A small air cylinder stops its piston against a soft ring in each end cap. Two per cylinder, 40,000 a year.

- Seat in the cap: 21.8 mm across and 1.8 mm deep from the joint face, with an undercut 22.5 mm across and 0.8 mm wide at its floor. The ring must stay in without glue.
- The piston's flat face, 23 mm across, must stop 0.4 mm before the joint face. The metal stop behind it lies 0.4 mm beyond the joint face, around the seat.
- Air enters through the cap within 9 mm of the axis. It must reach the whole piston face while the piston rests on the ring.
- Load: about 0.09 J a stop, then up to 491 N held.
- Greased, 0 to 60 °C.

Seat depth and stop position add up to a ring 2.2 mm thick. It can be pressed by 0.8 mm before the piston meets metal. I mould it in polyurethane of 95 Shore A.

The bore is 18 mm, which clears the air inlet. Less the notches, the working face is about 104 mm², so 491 N presses it at 4.7 MPa. The stopping travel is to be tested.

A bead 22.5 mm across and 0.7 mm high snaps into the undercut. It stands out only 0.35 mm a side. It lies at the ring's back, where the plain mould parts, so the ring draws straight out.

A plain ring would seal against the piston and keep air off everything outside 18 mm. Four notches, 2 mm wide and 0.7 mm deep, cross the face. Their floors lie 0.1 mm above the surrounding metal, so the air can leave over it.

The model, in OpenSCAD:

```openscad
// Bumper; z = 0 is its back, on the seat's floor 1.8 mm beyond the joint face, and +z points to the piston.

$fn = 96;

STROKE = 40;
BARREL_L = 54.5;
SEAT_D = 21.8;
SEAT_Z = 1.8;
CATCH_D = 22.5;
FLANGE_L = 1;
GROOVE_W = 3.5;
LAND_L = 0.8;
MAGNET_L = 2;
GUIDE_L = 3;
END_PLAY = 0.1; // end play of the magnet and guide ring inside the piston
BUMPER_BORE = 18;
BEAD_L = 0.7;
NOTCH_W = 2;
NOTCH_DEPTH = 0.7;
NOTCHES = 4;
HEEL_Z = FLANGE_L + GROOVE_W;
DISC_L = HEEL_Z + LAND_L;
HALF_L = DISC_L + MAGNET_L + END_PLAY;
GUIDE_HALF_L = DISC_L + GUIDE_L;
PISTON_L = HALF_L + GUIDE_HALF_L - MAGNET_L;
STAND_OFF = (BARREL_L - STROKE - PISTON_L) / 2; // from a joint face to the top of its bumper
BUMPER_L = STAND_OFF + SEAT_Z;

eps = 0.01;

module bumper() {
    difference() {
        union() {
            cylinder(d = SEAT_D, h = BUMPER_L);
            cylinder(d = CATCH_D, h = BEAD_L);
        }
        translate([0, 0, -eps])
            cylinder(d = BUMPER_BORE, h = BUMPER_L + 2 * eps);

        // notches let the air reach the whole piston face
        for (i = [0 : NOTCHES - 1])
            rotate(45 + i * 360 / NOTCHES)
                translate([SEAT_D / 2, 0, BUMPER_L - NOTCH_DEPTH])
                    linear_extrude(NOTCH_DEPTH + eps)
                        square([SEAT_D / 2, NOTCH_W], center = true);
    }
}

bumper();
```
